A radio repeater is left at a crater's rim, lying on its back. Its electronics need a housing behind an aluminium plate.

Datum is the frame's foot, on the centre line; heights run up the plate, depths back from its rear face. The plate reaches from 58 to 200 mm, and tapers from 213 to 132 mm wide. It has 3.4 mm holes at ±90 mm, 67 mm up; ±54 mm, 192 mm up; and 0, 70 mm up.

Inside go a modem (56 x 38 x 12 mm), two video modules (50 x 36 x 14 mm) and a triplexer (36 x 20 x 9 mm). A toggle switch with a 6 mm bush and an 8 mm charging jack must be reachable from below.

Two cell sticks, 36 mm across, 146 mm long and 260 g each, lie outside along the sloping edges, 15.5 mm deep at their axes. Allow 10 g of shock as it lands. Dust, sun. One a year.

The cells' curved seats lean with the plate's edges. Printed in PA12 powder, they come in one piece with the box, and a single box needs no mould.

The box follows the plate's outline, is 28 mm deep and has 2.5 mm walls, 2.4 mm on the slopes. That leaves 25.5 mm inside for the modules, which are glued to the floor, and for their leads. Five bosses take tapping screws through the plate.

A saddle 20 mm wide and 126 mm long runs along each sloping side, hollowed to 19 mm radius for a cell stick and 1 mm of foam tape. At 10 g a stick pulls with 26 N on 19 x 126 mm of tape, or 0.01 MPa. A 4 mm hole behind each stick brings its leads in.

The cells stand 5.5 mm further back than the floor, so they meet flat ground first. Switch and jack sit in the lower wall, 70 mm either side of the middle.

The part in FreeCAD (millimetres):

```python
"""Repeater box. y runs up the plate from the frame's foot, z forward from the axis of the frame's wire; the plate's rear face lies at z = -4.5."""

import math
import FreeCAD as App
import Part
from FreeCAD import Vector


def tan(degrees):
    return math.tan(math.radians(degrees))


SIDES = (-1, 1)  # right and left, seen from behind
PILOT = 2.3  # for 2.9 tapping screws
CASE_WALL = 2.5
WIRE_D = 6
WIRE_X = 122
WIRE_TOP = 288
WIRE_TOP_X = 40
PLATE_LOW, PLATE_HIGH, PLATE_T, BOX_DEEP, CELL_D, CELL_L = 58, 200, 1.5, 28, 36, 146
RELAY_SWITCH_AT, JACK_D = (70, -18), 8  # switch and charging jack, in the box's lower wall
CELL_TAPE, SADDLE_L, CELL_WAY = (19, 1), CELL_L - 20, 4  # foam tape holds each cell stick in its saddle, and gives as they warm unequally
WIRE_LEAN = math.degrees(math.atan((WIRE_X - WIRE_TOP_X) / WIRE_TOP))


def wire_x(height):
    """Half the width of the repeater's frame, so far up its plate."""
    return WIRE_X - height * tan(WIRE_LEAN)


BOX_SCREWS = [(side * (wire_x(h) - 13), h) for side in SIDES for h in (PLATE_LOW + 9, PLATE_HIGH - 8)] + [(0, PLATE_LOW + 12)]
X, Y, Z = Vector(1, 0, 0), Vector(0, 1, 0), Vector(0, 0, 1)

PLATE_FACE = -WIRE_D / 2
RELAY_SWITCH = Vector(RELAY_SWITCH_AT[0], PLATE_LOW, RELAY_SWITCH_AT[1])
RELAY_JACK = Vector(-RELAY_SWITCH_AT[0], PLATE_LOW, RELAY_SWITCH_AT[1])
# each cell lies along the y of its place
CELLS = [
    App.Placement(
        Vector(side * (wire_x((PLATE_LOW + PLATE_HIGH) / 2) + 22), (PLATE_LOW + PLATE_HIGH) / 2 + 5, -20),
        App.Rotation(Z, side * WIRE_LEAN),
    )
    for side in SIDES
]


def plate_block(z, deep, inset=0.0):
    """The plate's outline, taken back from z, with its upright edges rounded."""
    low, high = PLATE_LOW + inset, PLATE_HIGH - inset
    corners = [(wire_x(low) - inset + 1, low), (wire_x(high) - inset + 1, high)]
    corners += [(-x, y) for x, y in reversed(corners)]
    points = [Vector(x, y, z) for x, y in corners]
    block = Part.Face(Part.makePolygon(points + points[:1])).extrude(Z * -deep)
    return block.makeFillet(2, [e for e in block.Edges if e.BoundBox.ZLength > deep / 2])


def make_repeater_box():
    rim = PLATE_FACE - PLATE_T
    box = plate_block(rim, BOX_DEEP)

    # saddles for the cells
    saddles = []
    saddle_high = CELL_TAPE[0] + 1
    for cell, side in zip(CELLS, SIDES):
        saddle = Part.makeBox(12, SADDLE_L, saddle_high, Vector(-side * 17 - 6, -SADDLE_L / 2, -saddle_high / 2))
        saddles.append(saddle.transformed(cell.toMatrix()))
    box = box.multiFuse(saddles).removeSplitter()
    box = box.cut(plate_block(rim, BOX_DEEP - CASE_WALL, CASE_WALL))

    posts = [Part.makeCylinder(4, BOX_DEEP - 1, Vector(x, y, rim - BOX_DEEP + 1)) for x, y in BOX_SCREWS]
    box = box.multiFuse(posts).removeSplitter()

    holes = [Part.makeCylinder(PILOT / 2, 10, Vector(x, y, rim - 10)) for x, y in BOX_SCREWS]
    holes.append(Part.makeCylinder(6.3 / 2, CASE_WALL, RELAY_SWITCH, Y))
    holes.append(Part.makeCylinder((JACK_D + 0.3) / 2, CASE_WALL, RELAY_JACK, Y))
    for hole in holes:
        box = box.cut(hole)

    for cell, side in zip(CELLS, SIDES):
        length = CELL_L + 10
        stick = Part.makeCylinder(CELL_D / 2 + CELL_TAPE[1], length, Vector(0, -side * length / 2, 0), Y * side)
        way = Part.makeCylinder(CELL_WAY / 2, 28, Vector(0, 0, 0), X * -side)
        box = box.cut(stick.transformed(cell.toMatrix()))
        box = box.cut(way.transformed(cell.toMatrix()))
    return box.removeSplitter()


result = make_repeater_box()
Part.show(result)
```
